This shaft takes torque from a worm gearbox to the track sprocket of a small tracked machine. Measure z along the axis from the outer face of the gearbox's hollow shaft, positive toward the sprocket.

- Hollow shaft: bore 25, keyway for an 8 × 7 key, from z = -94 to 0, 40 outside, chamfered 2 mm at both mouths.
- Ball bearing 30 × 62 × 16 from z = 46 to 62. Its outer ring can slide, so the shaft must locate the inner ring.
- Sprocket hub: bore 25, keyway for an 8 × 7 key, from z = 62 to 102, with a 2 mm lead-in. It is to clamp the bearing's inner ring.
- Both ends are held by 30 mm washers with M8 screws.
- Torque 130 N m peak, 60 rated, at 120 rpm. Track pull 3.7 kN at z = 84, turning relative to the shaft.
- Mud and water outside the bearing.
- 600 a year.

Bending that reverses at every turn decides this shaft. I turn it from C45, 194 mm long, and zinc plate it with the fits masked.

A 35 mm collar from z = 0 to 46 meets the hollow shaft at one end and the bearing's inner ring at the other. The journal is 30.01 mm for a light press fit, and stops at 61.5, so the hub bears on the ring and not on the step.

At that step the pull acts 22.5 mm away: 3,700 × 22.5 = 83 N m, or 54 MPa on 25 mm. Peak torque adds 42 MPa of shear. Fillets of 1.5 mm at both 25 mm steps ease the notch and clear the neighbours' 2 mm chamfers. The bearing's corner gets 1 mm.

Two 32 mm key seats, 4 mm deep, are milled in line. Each end stops 1 mm short of its neighbour's face, so the washers clamp the hub and the hollow shaft. At the gearbox end, though, a 30 mm washer is too small: the chamfer opens the bore to 29 mm, which leaves a rim only 0.5 mm wide to bear on. So I ask the washers' designer for one of 36 mm at that end, as thick as the other. It bears on a rim 3.5 mm wide, stays within the hollow shaft's 40 mm, and fits this shaft as it is. The M8 threads are 22 mm deep.

The part in CadQuery (millimetres):

```python
"""Drive shaft. z = 0 is the shoulder that meets the gearbox's hollow shaft; past the collar, at +z, sit the bearing and then the hub."""

import cadquery as cq

SHAFT_THREAD = (8, 22)
FRAME_Y = 275
FRAME_T = 8
FRAME_OUT = FRAME_Y + FRAME_T
SILL_W = 100
POST_W = 30
POST_Y = FRAME_OUT + SILL_W + POST_W / 2
POST_OUT = POST_Y + POST_W / 2
DRIVE_PLATE_T = 10
JOURNAL_OVER = 0.01
HUB_L = 40
HUB_Y = 465
SPROCKET_BEARING = (30, 62, 16)
BEARING_CORNER = 1
SPROCKET_BEARING_Y = HUB_Y - SPROCKET_BEARING[2]
SHAFT_D = 25
SHAFT_COLLAR_D = 35
SHAFT_FILLET = 1.5
KEY_L = 32
GEARBOX_W = 94
GEARBOX_Y = POST_OUT - DRIVE_PLATE_T - GEARBOX_W / 2
SHAFT_COLLAR_L = SPROCKET_BEARING_Y - GEARBOX_Y - GEARBOX_W / 2
SHAFT_HUB = SHAFT_COLLAR_L + SPROCKET_BEARING[2]
SHAFT_KEYS = (-GEARBOX_W / 2, SHAFT_HUB + HUB_L / 2)


def half_section(*points):
    """The (r, z) outline of a round piece, to be revolved about z."""
    return cq.Workplane("XZ").polyline(points).close()


def key_seat(shaft, width, depth, length, z):
    """A milled seat for a round-ended key on the +x side of a shaft."""
    return (
        cq.Workplane("YZ")
        .workplane(offset=shaft / 2 - depth)
        .center(0, z)
        .slot2D(length, width, 90)
        .extrude(2 * depth)
    )


r, journal, collar, step = SHAFT_D / 2 - 0.01, (SPROCKET_BEARING[0] + JOURNAL_OVER) / 2, SHAFT_COLLAR_L, SHAFT_HUB - 0.5
low, high = 1 - GEARBOX_W, SHAFT_HUB + HUB_L - 1
shaft = half_section(
    (0, low), (r - 1, low), (r, low + 1), (r, 0), (SHAFT_COLLAR_D / 2, 0), (SHAFT_COLLAR_D / 2, collar), (journal, collar), (journal, step - 0.5), (journal - 0.5, step),
    (r, step), (r, high - 1), (r - 1, high), (0, high),
).revolve(360, (0, 0), (0, 1))
shaft = (
    shaft.edges("%CIRCLE")
    .filter(lambda e: e.radius() < SHAFT_D / 2 and -1 < e.Center().z < step + 1)
    .fillet(SHAFT_FILLET)
)
shaft = (
    shaft.edges("%CIRCLE")
    .filter(lambda e: abs(e.radius() - journal) < 0.001 and abs(e.Center().z - collar) < 0.001)
    .fillet(BEARING_CORNER)
)
for z in SHAFT_KEYS:
    shaft = shaft.cut(key_seat(SHAFT_D, 8, 4, KEY_L, z))
for end in (">Z", "<Z"):
    shaft = shaft.faces(end).workplane(origin=(0, 0, 0)).hole(*SHAFT_THREAD)

result = shaft
```
